Two angular contact bearings hold the top of a robot's lifting shaft, back to back and apart. A steel outer spacer already parts their outer rings. Their inner rings need the same.

- Shaft: steel, 15 mm in diameter.
- Inner rings: 15 mm bore, faces 33 mm apart, shoulder 19.2 mm in diameter.
- Outer spacer: 24.5 mm bore, turning against this part.
- Both spacers must be equally long within 0.002 mm, because a locknut closes the pair to its built-in preload of 200 N. This must still hold when the head warms by 20 K.
- Axial force through the part: up to 1 kN.
- One per robot, 600 a year.

Equal length is the whole task. The part is steel because its partner is steel: an aluminium sleeve 33 mm long would grow about 0.008 mm more over 20 K, four times the allowed difference. C45 is turned and parted from bar, blackened, and its ends are ground together with the outer spacer's. The two then stay a pair.

The bore is 15.06 mm, so it slides over the shaft without taking part in centring. The outside is 19 mm, just inside the ring's 19.2 mm shoulder, so it bears on the inner ring only. That leaves 2.75 mm all round to the outer spacer.

Chamfers of 0.3 mm keep burrs off the end faces. They leave 73 mm² of contact, and 1 kN presses there with only 14 MPa.

The model, in build123d:

```python
"""Inner spacer. Between the inner rings of the lifting shaft's two bearings"""

from build123d import *

BEARING_7902 = (15, 28, 7)
BEARING_SPAN = 40
SPACER_L, SPACER_PLAY, INNER_SPACER_D = BEARING_SPAN - BEARING_7902[2], 0.06, 19


def outline(corners, plane=Plane.XY):
    """A face through corners (u, v), or (u, v, radius) where they are rounded."""
    if sum(a[0] * b[1] - a[1] * b[0] for a, b in zip(corners, [*corners[1:], corners[0]])) < 0:
        corners = corners[::-1]
    with BuildSketch(plane) as sketch:
        Polygon(*[corner[:2] for corner in corners], align=None)
        for u, v, *radius in corners:
            if radius and radius[0]:
                fillet(sketch.vertices().sort_by_distance((u, v, 0))[0], radius[0])
    return sketch.sketch


def section(corners):
    """Half the section of a round piece: (radius, height)."""
    return outline(corners, Plane.XZ)


INNER_SPACER = (BEARING_7902[0] + SPACER_PLAY, INNER_SPACER_D)


def spacer_section(bore, outside):
    c, r0, r1 = 0.3, bore / 2, outside / 2
    return [(r0, c), (r0 + c, 0), (r1 - c, 0), (r1, c), (r1, SPACER_L - c), (r1 - c, SPACER_L), (r0 + c, SPACER_L), (r0, SPACER_L - c)]


with BuildPart() as spacer:
    revolve(section(spacer_section(*INNER_SPACER)), Axis.Z)

result = spacer.part
```
